- Turns propellant vapour into thrust on a spinning spacecraft: 0.4 N from HFC-134a at 5 bar, into vacuum.
- Eight a year, all on one craft.
- Seat: an M10 x 1 port, threaded 10 mm deep, in an aluminium block with a flat face 36 mm wide. A 4 mm or narrower passage feeds it.
- It must come out again with a spanner, because the throat may need cleaning.
- Upstream, a 10 µm filter protects it.
- Nothing stands in front of the face.

Thrust sets the throat. At 5 bar a 0.8 mm hole has 0.25 N of pressure on its area; expansion into vacuum multiplies that by about 1.7, giving 0.43 N, to be confirmed on a thrust stand.

The cone opens at 60 degrees to 6 mm, an area 56 times the throat's. Such a wide cone loses some 7% of the thrust against a slender one, but a single spot drill cuts it. A 4 mm bore comes in from behind and leaves the fine hole only about 1.5 mm long, so the small drill has little to do.

303 stainless is chosen because it turns cleanly at this size. The bar is a 14.3 mm hexagon, and 6 mm of it are left for the spanner. Behind that is 7 mm of M10 x 1 shank, whose last 2 mm are relieved to 8.4 mm, so that the hexagon seats flat on the block. A parallel thread doesn't seal by itself, so the nozzle is set with thread sealant, of a grade that a spanner can break loose. The first turn is left bare, so that none gets into the throat.

The model, in build123d:

```python
"""Nozzle."""

import math
from functools import cache
from typing import NamedTuple
from build123d import *

THREAD_CHAMFER = 0.8
PORT, PORT_THREAD, PASSAGE_D = 10, 7, 4  # M10 x 1 ports
NOZZLE_AF, NOZZLE_HEX_L, NOZZLE_D, NOZZLE_L, THROAT_D, NOZZLE_EXIT_D, NOZZLE_CONE = 14.287, 6, 9, 14, 0.8, 6, 60  # 0.4 N at 5 bar
UP = (0, 0, 1)


def facing(point, normal):
    return Plane(origin=point, z_dir=normal).location


class Drilling(NamedTuple):
    """A drilled hole: its mouth, its way in, the drill and its full depth, and what follows the drill."""
    at: tuple
    along: tuple
    d: float
    depth: float
    tap: float = 0
    tap_depth: float = 0
    pitch: float = 0
    sink: float = 0
    ream: float = 0


def turned(outline):
    """The solid that an outline of (radius, z) sweeps about z."""
    with BuildPart() as body:
        with BuildSketch(Plane.XZ):
            Polygon(*outline, align=None)
        revolve(axis=Axis.Z)
    return body.part


def stepped(start, *steps, bore=0):
    """An outline of (radius, z) from steps of (diameter, length) that rise from z = start."""
    outline, z = [(bore / 2, start)], start
    for d, length in steps:
        outline += [(d / 2, z), (d / 2, z + length)]
        z += length
    return [*outline, (bore / 2, z)]


@cache
def drill_shape(d, depth, tap, tap_depth, sink, ream):
    r, mouth = (ream or d) / 2, []
    if tap:
        mouth = [(tap / 2, 0), (tap / 2, tap_depth), (r, tap_depth)]
    elif sink:
        mouth = [(sink / 2, 0), (r, sink / 2 - r)]
    return turned([(0, 0), *(mouth or [(r, 0)]), (r, depth), (0, depth + r * math.tan(math.radians(31)))])


def drill(holes):
    """Cuts the holes into the part that is being built."""
    for d in sorted({h.d for h in holes}):
        add([facing(h.at, h.along) * drill_shape(h.d, h.depth, h.tap, h.tap_depth, h.sink, h.ream) for h in holes if h.d == d], mode=Mode.SUBTRACT)


NOZZLE_THROAT_Z = NOZZLE_L - (NOZZLE_EXIT_D - THROAT_D) / 2 / math.tan(math.radians(NOZZLE_CONE / 2))
NOZZLE_INLET = [Drilling((0, 0, -PORT_THREAD), UP, PASSAGE_D, PORT_THREAD + NOZZLE_THROAT_Z - 2.5)]
RELIEF_W, RELIEF_D = 2, 8.4


@cache
def make_nozzle():
    with BuildPart() as nozzle:
        with BuildSketch():
            RegularPolygon(NOZZLE_AF / 2, 6, major_radius=False)
        extrude(amount=NOZZLE_HEX_L)
        add(turned(stepped(-PORT_THREAD, (PORT, PORT_THREAD - RELIEF_W), (RELIEF_D, RELIEF_W), (NOZZLE_D, NOZZLE_L))))
        chamfer(nozzle.edges().sort_by(Axis.Z)[0], THREAD_CHAMFER)
        drill(NOZZLE_INLET)
        add(turned([(0, 0), (THROAT_D / 2, 0), (THROAT_D / 2, NOZZLE_THROAT_Z), (NOZZLE_EXIT_D / 2, NOZZLE_L), (0, NOZZLE_L)]), mode=Mode.SUBTRACT)
    return nozzle.part


result = make_nozzle()
```
